This cover closes the rear end of a low indoor robot and carries two emergency stop buttons. Heights are from the floor, widths from the centreline. It lies on a steel bulkhead with a flat face 323 mm wide, whose sides turn back 26.6°. M4 threads sit at ±153.5 mm, 50 and 193 mm high, and on each side 49 mm from the bend, 29 and 213 mm high. Neighbouring panels start 57 mm from the bend and, like this cover, end 15 mm above the floor. The battery leaves through an opening ±133 mm wide, 44 to 178 mm high; its lid has M4 screws at ±146 mm, 80 and 160 mm high. A bumper fills ±157 mm, 14 to 39 mm high; it stands 15 mm ahead of the cover's face and gives 11 mm before it is solid. A 90 × 25 mm camera looks out 224 mm up, leaning back 14.7°. The 16 mm buttons sit 40 mm from each bend, 140 mm high; their heads are still 24 mm wide 19.5 mm out from the wing. Light bars start 35 mm from it, 183 to 198 mm high. The top cover lies at 243 mm. We need 200 a year.

Everything here is flat faces at shallow angles, so one blank does it: 1.5 mm 5052-H32 aluminium, laser-cut, bent to a 2 mm inside radius and powder-coated white. At 200 a year a moulding tool would not pay.

Two bends make the wings, and a third leans the camera's facet in by 10 mm over its 38 mm height. Facet and wings meet at a mitre with a 0.3 mm gap at the inner face, which opens to 1.1 mm outside, so no corner needs welding.

The battery opening runs down into the bumper's notch, as a strip left between them would be only 4.5 mm high. The cover becomes an arch with 29 mm of face in each leg above the notch and a 27 mm bridge below the facet's bend. Beside the notch only 4.5 mm of face is left to each wing's bend, and a press brake needs about 8 mm to rest on. The blank therefore keeps 10 mm more face there, which is trimmed off after bending and before painting.

The fixing holes are 5 mm for M4 screws, which gives 0.5 mm of shift each way on a welded frame. The camera's slot is 91 × 26 mm, half a millimetre clear all round. The button holes are 16.2 mm. At the brief's 40 mm from the bends they would be too near: the heads would reach 19.5 cos 26.6° − 28 sin 26.6° = 4.9 mm ahead of the face and the folded bumper only 4 mm, so a wall would strike the buttons 0.9 mm before the bumper is solid. Both holes therefore lie at 43 mm, which brings the heads back to 3.6 mm. That is 3 mm off the brief's place, and the lead engineer has to agree to it; the bulkhead's opening behind each button runs from 18 to 62 mm from the bend, and still clears the nut. The wings stop 0.2 mm short of the seam line, and are notched at the light bars with 0.5 mm of play.

The model, in CadQuery, is the finished cover, without the blank's 10 mm of extra face beside the notch:

```python
"""Rear cover, drawn at the robot's front end, facing -y; turned half round about z, it stands at the rear. z = 0 is the floor, x = 0 the centreline."""

import math
import cadquery as cq

SIDE_X, FACE_Y, FACE_X, CORNER_Y = 250, 360, 162, 316  # the eight-sided plan
SKIRT_Z, CREASE_Z, WALL_Z = 15, 205, 243
PANEL_T, PANEL_R, SEAM_GAP = 1.5, 2, 0.4
PANEL_HOLE = 5
LIGHT_PLAY = 0.5
FACET_IN = 10
SEAM_S = 57  # s runs along a chamfer, from the edge of the front face
SEAM_SCREW_S, SEAM_SCREW_Z = (49, 65), (29, 213)
FACE_SCREW_X, FACE_SCREW_Z = 153.5, (50, 193)
LIGHT_S = (35, 107)
LIGHT_Z = 183
LIGHT_H = 15
HATCH_X, HATCH_Z = 133, (44, 178)  # the battery opening
PANEL_SCREWS = [(x, z) for x in (-146, 146) for z in (80, 160)]  # the lid's screws
STOP_S, STOP_Z, BUTTON_HOLE = 43, 140, 16.2  # stop buttons, one on each wing, their heads behind the folded bumper
CAMERA_W = 90
CAMERA_H = 25
CAMERA_V = 19.5
BUMPER_X = 157
BUMPER_Z = (14, 39)


def beside(a, b, c, by):
    """Where the lines that run by so much to the left of a-b and b-c meet."""
    a, b, c = cq.Vector(a), cq.Vector(b), cq.Vector(c)
    u, v = (b - a).normalized(), (c - b).normalized()
    p = b + cq.Vector(-u.y - v.y, u.x + v.x) * (by / (1 + u.dot(v)))
    return p.x, p.y


def folded(a, b, c, t, r):
    """Section of a sheet of thickness t that lies to the left of a-b-c, bent left at b to the inside radius r."""
    before = (2 * a[0] - b[0], 2 * a[1] - b[1])
    after = (2 * c[0] - b[0], 2 * c[1] - b[1])
    inside = beside(a, b, c, t)
    points = [a, b, c, beside(b, c, after, t), inside, beside(before, a, b, t)]
    return (
        cq.Sketch()
        .polygon(points + [a])
        .vertices(cq.selectors.NearestToPointSelector((*b, 0)))
        .fillet(r + t)
        .reset()
        .vertices(cq.selectors.NearestToPointSelector((*inside, 0)))
        .fillet(r)
        .reset()
    )


CHAMFER = cq.Plane(
    origin=(FACE_X, -FACE_Y, 0),
    xDir=(SIDE_X - FACE_X, FACE_Y - CORNER_Y, 0),
    normal=(FACE_Y - CORNER_Y, FACE_X - SIDE_X, 0),
)
# The facet rises from the crease, and leans in
FACET = cq.Plane(origin=(0, -FACE_Y, CREASE_Z), xDir=(1, 0, 0), normal=(0, CREASE_Z - WALL_Z, FACET_IN))
CHAMFER_SLOPE = (FACE_Y - CORNER_Y) / (SIDE_X - FACE_X)

# Cuts start 5 mm behind the outer faces and come out 1 mm in front
front = cq.Workplane("XZ", origin=(0, -FACE_Y, 0)).workplane(offset=-5)
chamfer = cq.Workplane(CHAMFER).workplane(offset=-5)
CUT = 6

seam = CHAMFER.toWorldCoords((SEAM_S - SEAM_GAP / 2, 0, 0))
flat_x = FACE_X - 1
rise = math.hypot(FACET_IN, WALL_Z - CREASE_Z)
inner = beside((-FACE_X, -FACE_Y), (FACE_X, -FACE_Y), (SIDE_X, -CORNER_Y), PANEL_T)
mitre = [
    cq.Vector(inner[0] + y / CHAMFER_SLOPE, inner[1] + y, CREASE_Z + y * (WALL_Z - CREASE_Z) / FACET_IN)
    for y in (0.04 * FACET_IN, 1.05 * FACET_IN)
]
(s0, z0), (s1, z1) = [(p.x + SEAM_GAP / 2, p.y) for p in map(CHAMFER.toLocalCoords, mitre)]
(x0, v0), (x1, v1) = [(p.x - SEAM_GAP / 2, p.y) for p in map(FACET.toLocalCoords, mitre)]

# Right half: front face and wing, cut free above the crease
cover = (
    cq.Workplane("XY", origin=(0, 0, SKIRT_Z))
    .placeSketch(folded((0, -FACE_Y), (FACE_X, -FACE_Y), (seam.x, seam.y), PANEL_T, PANEL_R))
    .extrude(WALL_Z - SKIRT_Z)
)
cover = cover.cut(
    front.moveTo(0, CREASE_Z - 1).rect(flat_x, WALL_Z - CREASE_Z + 1, centered=False).extrude(CUT)
)
cover = cover.cut(
    chamfer.polyline([(-3, CREASE_Z - 1), (s0, CREASE_Z - 1), (s0, z0), (s1, z1), (-3, z1)]).close().extrude(CUT)
)

# Leaning facet, with its mitred end
cover = cover.union(
    cq.Workplane("YZ")
    .placeSketch(
        folded((FACET_IN - FACE_Y, WALL_Z), (-FACE_Y, CREASE_Z), (-FACE_Y, CREASE_Z - 5), PANEL_T, PANEL_R)
    )
    .extrude(flat_x - 0.5)
)
cover = cover.union(
    cq.Workplane(FACET)
    .workplane(offset=-PANEL_T)
    .polyline([
        (flat_x - 1, v0),
        (x0, v0),
        (x0 + (x1 - x0) * (rise - v0) / (v1 - v0), rise),
        (flat_x - 1, rise),
    ])
    .close()
    .extrude(PANEL_T)
)

# Light opening, screw holes and stop button
cover = cover.cut(
    chamfer.moveTo(LIGHT_S[0] - LIGHT_PLAY, LIGHT_Z - LIGHT_PLAY)
    .rect(SEAM_S + 1 - LIGHT_S[0] + LIGHT_PLAY, LIGHT_H + 2 * LIGHT_PLAY, centered=False)
    .extrude(CUT)
)
cover = cover.cut(
    chamfer.pushPoints([(SEAM_SCREW_S[0], z) for z in SEAM_SCREW_Z]).circle(PANEL_HOLE / 2).extrude(CUT)
)
cover = cover.cut(
    front.pushPoints([(FACE_SCREW_X, z) for z in FACE_SCREW_Z]).circle(PANEL_HOLE / 2).extrude(CUT)
)
cover = cover.cut(chamfer.pushPoints([(STOP_S, STOP_Z)]).circle(BUTTON_HOLE / 2).extrude(CUT))

cover = cover.mirror("YZ", union=True)

# Bumper opening
bumper_top = BUMPER_Z[1] + 0.5
cover = cover.cut(
    front.moveTo(0, bumper_top / 2)
    .rect(2 * BUMPER_X + 1, bumper_top)
    .extrude(CUT)
    .edges("|Y")
    .fillet(1)
)  # its outer 10 mm at each end are trimmed after bending

# Camera slot
cover = cover.cut(
    cq.Workplane(FACET)
    .workplane(offset=-3)
    .pushPoints([(0, CAMERA_V)])
    .slot2D(CAMERA_W + 1, CAMERA_H + 1)
    .extrude(4)
)

# Battery opening and the screws of its lid
cover = cover.cut(
    front.moveTo(0, HATCH_Z[1] / 2)
    .rect(2 * HATCH_X, HATCH_Z[1])
    .extrude(CUT)
    .edges("|Y")
    .fillet(3)
)
cover = cover.cut(front.pushPoints(PANEL_SCREWS).circle(PANEL_HOLE / 2).extrude(CUT))

result = cover
```
